Lower closure of an anchor release: sea outside at 5 MPa, motor inside. x and y are from the tube's axis.

- Tube: 114.3 mm outside, bored 105 for 14 mm, then smooth at 103 from 17 to 36 mm in. Three radial M5 x 12 countersunk screws, 8 mm from its end, at 60, 180 and 300°.
- A 12 mm shaft passes through at (26, 0), pulls 750 N outward and turns half a turn at a time. It runs in two acetal bushes, 18 mm across and 9 long, with 1 mm flanges.
- Outside: a hook's fork on two M8 screws at (-24, ±28), pulling 1,700 N outward, and an anode on M5 at (12, -37).
- Inside: three M4 rods on an 80 mm circle at the screws' angles, and M3 screws for limit switches at (-7.2, -26.3), (-14.9, -17.2), (-10.1, 22.2) and (-4.1, 32.6).

It is opened for new batteries. Six a year.

Both the tube joint and the shaft must stay tight, so the part is a thick plug: a 10 mm flange on the tube's end and 34 mm inside. I turn it from 6061-T6 and paint its outer face.

Two grooves with a 99 mm floor give 2.5 mm O-rings a 2 mm gap in the smooth bore, a 20% squeeze.

The 44 mm length suits the shaft too. A bush goes in from each face, as far apart as possible, and behind each lies a 15.4 mm gland for a 2 mm O-ring, closed by the bush's end. The rings stand still and rub on the smooth shaft. Every edge that they pass has a 0.4 mm lead-in.

The sea holds the plug in, but on deck fork and shaft together pull on the three M5 screws: 2,450 / 3 / 14.2 mm² = 58 MPa each. The fork's M8 threads are 19 mm deep. All fixing holes are blind, so only the shaft's bore goes through. Two notches under the flange take levers for opening.

CAD program (CadQuery, mm):

```python
"""Release foot."""

import math
import cadquery as cq

RELEASE_ZINC = (12, -37)

# The housing's tube, closed by two piston caps, each with two O-rings and three radial screws
D = 114.3
SEAL = 103  # bore that the O-rings run in
WIDE = 105  # bore of the mouth, which keeps the rings off the screw holes
MOUTH = 14  # depth of the mouth
PLUG = 34  # how far a cap reaches in
CORD = 2.5
ROOT = 99  # diameter of the grooves' floor, which stretches the rings by 2%
SCREW = 5
SCREW_LENGTH = 12
CLOCK = 60  # angle of the first screw
SCREW_AT = round(0.6 * MOUTH)
GROOVE = round(1.36 * CORD, 1)
GROOVES = [MOUTH + 6 + k * (GROOVE + 3) for k in range(2)]

CAP_PLAY = 0.16
PRY_W, PRY_CUTTER, PRY_LAND = 2.5, 40, 1  # two notches under each cap's flange take the blades that lever it out
RELEASE_FLANGE = 10
ROD_CIRCLE, ROD_IN = 40, 10  # chassis rods M4
FOOT_T = RELEASE_FLANGE + PLUG
HOOK_X = -30
FORK_X = 6
FORK_SCREW = 28
SHAFT_X = 26
SHAFT_PASS = 12.2
GLAND_D = 15.4
GLAND_L = 2.7
LEAD_IN = 0.4
BUSH_D = 18
BUSH_L = 9
HUB_D = 24
SWITCH_HINGE = (-8.6, 7.6)
SWITCH_ARM = (16, 3.4)
SWITCH_ROLLER = 4.8
SWITCH_LIFT = 12.5
SWITCH_PRESSED = 9
SWITCH_STATIONS = (220, 150)  # armed and fired: angle about the shaft
SWITCH_SLOT_AT = (6, -16)
THREAD_PITCH = {3: 0.5, 4: 0.7, 5: 0.8, 8: 1.25}
TAP_DRILL = {3: 2.5, 4: 3.3, 5: 4.2, 8: 6.8}
SUNK_BELOW = 0.5


def polar(radius, angle, z=0):
    return (radius * math.cos(math.radians(angle)), radius * math.sin(math.radians(angle)), z)


def turn(angle):
    return cq.Location((0, 0, 0), (0, 0, 1), angle)


def turned(points):
    """A turned shape, from (radius, z) points."""
    return cq.Workplane("XZ").polyline(points).close().revolve(360, (0, 0, 0), (0, 1, 0))


def tapped(body, plane, points, size, thread):
    """Drills and taps holes at points of a plane that faces out of the body."""
    return (
        body.copyWorkplane(cq.Workplane(plane))
        .pushPoints(points)
        .cboreHole(TAP_DRILL[size], size, thread, thread + 3 * THREAD_PITCH[size])
    )


# The cap: its shoulder lies at z = 0
plug, pilot = (SEAL - CAP_PLAY) / 2, (WIDE - CAP_PLAY) / 2
part = turned([
    (0, PLUG), (plug - 0.8, PLUG), (plug, PLUG - 2), (plug, MOUTH + 1), (pilot, MOUTH - 1), (pilot, 0),
    (D / 2, 0), (D / 2, 1 - RELEASE_FLANGE), (D / 2 - 1, -RELEASE_FLANGE), (0, -RELEASE_FLANGE),
])

for start in GROOVES:
    part = part.cut(
        cq.Workplane("XY", origin=(0, 0, start)).circle(SEAL / 2 + 1).circle(ROOT / 2).extrude(GROOVE)
    )

# The centres of the two crescents
pry_notches = [polar((WIDE + PRY_CUTTER) / 2 + PRY_LAND, CLOCK + angle) for angle in (90, 270)]
part = part.cut(cq.Workplane("XY").pushPoints(pry_notches).circle(PRY_CUTTER / 2).extrude(-PRY_W))

# Radial screws
screw_thread = math.ceil(SCREW_LENGTH + SUNK_BELOW - (D / 2 - pilot) + 1.5 * THREAD_PITCH[SCREW])
for k in range(3):
    angle = CLOCK + 120 * k
    side = cq.Plane(origin=polar(pilot, angle, SCREW_AT), xDir=(0, 0, 1), normal=polar(1, angle))
    part = tapped(part, side, [(0, 0)], SCREW, screw_thread)

# Inner end: chassis rods and switch plates
inner = cq.Plane(origin=(0, 0, PLUG), xDir=(1, 0, 0), normal=(0, 0, 1))
ROD_PLACES = [polar(ROD_CIRCLE, angle) for angle in (60, 180, 300)]
part = tapped(part, inner, ROD_PLACES, 4, ROD_IN + 2)

ROLLER_AT = cq.Vector(
    (cq.Location((*SWITCH_HINGE, 0)) * turn(SWITCH_LIFT - SWITCH_PRESSED) * cq.Location((*SWITCH_ARM, 0))).toTuple()[0]
)
SWITCH_PLACES = [
    cq.Location((SHAFT_X, 0, 0))
    * turn(angle + 90)
    * cq.Location((-ROLLER_AT.x, -ROLLER_AT.y - (HUB_D + SWITCH_ROLLER) / 2, 0))
    for angle in SWITCH_STATIONS
]
SWITCH_SLOTS = [(side * SWITCH_SLOT_AT[0], SWITCH_SLOT_AT[1], 0) for side in (-1, 1)]
switch_plate_holes = [(place * cq.Location(slot)).toTuple()[0] for place in SWITCH_PLACES for slot in SWITCH_SLOTS]
part = tapped(part, inner, switch_plate_holes, 3, 7.5)

# Outer end, seen from below, so y is reversed: fork screws and zinc
outer = cq.Plane(origin=(0, 0, -RELEASE_FLANGE), xDir=(1, 0, 0), normal=(0, 0, -1))
part = tapped(part, outer, [(HOOK_X + FORK_X, side * FORK_SCREW) for side in (-1, 1)], 8, 19)
part = tapped(part, outer, [(RELEASE_ZINC[0], -RELEASE_ZINC[1])], 5, 8)

# Shaft bore, with a seat for bush and gland at each end
part = part.cut(
    cq.Workplane("XY", origin=(SHAFT_X, 0, -RELEASE_FLANGE)).circle(SHAFT_PASS / 2).extrude(FOOT_T)
)
seal_seat = turned([
    (0, 0), (BUSH_D / 2 + LEAD_IN, 0), (BUSH_D / 2, -LEAD_IN), (BUSH_D / 2, -BUSH_L), (GLAND_D / 2 + LEAD_IN, -BUSH_L),
    (GLAND_D / 2, -BUSH_L - LEAD_IN), (GLAND_D / 2, -BUSH_L - GLAND_L), (0, -BUSH_L - GLAND_L),
])
part = part.cut(seal_seat.translate((SHAFT_X, 0, PLUG)))
part = part.cut(seal_seat.mirror("XY").translate((SHAFT_X, 0, -RELEASE_FLANGE)))

result = part
```
